To make a pool cleaner turn on walls, a float under its lid is set to one side of the vertical outlet by hand. This piece is the float's hollow lower part. It must give at least 3.4 N of lift once a flat plate closes it from above at height 234, and stay tight for years at 3 m depth, 0.03 MPa. Round the outlet's axis the space is free from 54 to 115 mm radius, over 190° of arc in each of the float's three places, which lie 20° apart, and down to height 198, where a removable filter housing passes below. The plate has a locating lip 3 mm deep that enters the open top. One goes into each of 30,000 cleaners a year.

Lift is air volume, so the box fills the space it is given: a half ring from 58 to 112 mm radius, 34 mm deep. Inside are about 0.39 l of air, which lift 3.8 N.

It is injection moulded in ABS, which can be welded to a plate of the same material. A weld all round the rim needs no gasket that could age. The rim is flat and the wall 2.5 mm thick, so the plate's lip drops inside and locates it for welding.

At 3 m the flat floor, 47 mm wide between the walls, sees about 0.5 × 0.03 × 47² / 2.5² = 5.3 MPa, low enough for a load that returns daily. Outer edges are rounded by 3.75 mm and inner ones by 1.25 mm, which keeps the wall even round the corners. The sides have 1.5° of draft, so the deep box leaves its mould easily.

The model, in CadQuery:

```python
"""Float box."""

import math
import cadquery as cq

WALL = 3
THIN = 2.5
DISH_H = 240
FLOAT_ARC = 90
FLOAT_R0, FLOAT_R1, FLOAT_FOOT, FLOAT_TOP = 58, 112, 200, DISH_H - WALL - 0.3


def tan(degrees):
    return math.tan(math.radians(degrees))


def polar(radius, degrees):
    return radius * math.cos(math.radians(degrees)), radius * math.sin(math.radians(degrees))


def sector(r0, r1, half, z, inset):
    """Outline at height z of part of a ring, half degrees to each side of +x, drawn in by inset."""
    outer, inner = [
        [polar(r, side * (half - math.degrees(math.asin(inset / r)))) for side in (-1, 0, 1)]
        for r in (r1 - inset, r0 + inset)
    ]
    return (
        cq.Workplane("XY", origin=(0, 0, z))
        .moveTo(*outer[0])
        .threePointArc(outer[1], outer[2])
        .lineTo(*inner[2])
        .threePointArc(inner[1], inner[0])
        .close()
        .val()
    )


def drafted(mouth, foot, draft, inset=0):
    """The float's form, narrowing from its mouth down to its foot."""
    low = sector(FLOAT_R0, FLOAT_R1, FLOAT_ARC, foot, inset + (mouth - foot) * tan(draft))
    high = sector(FLOAT_R0, FLOAT_R1, FLOAT_ARC, mouth, inset)
    return cq.Workplane(obj=cq.Solid.makeLoft([low, high], True))


def rounded(form, radius):
    """A wall's outside or its hollow, with every edge rounded but those of its open end at the top."""
    return form.edges("not >Z").fillet(radius)


FLOAT_CORNER = 1.5 * THIN

rim = FLOAT_TOP - THIN
hollow = rounded(drafted(rim, FLOAT_FOOT + THIN, 1.5, THIN), THIN / 2)
float_box = rounded(drafted(rim, FLOAT_FOOT, 1.5), FLOAT_CORNER).cut(hollow)

result = float_box
```
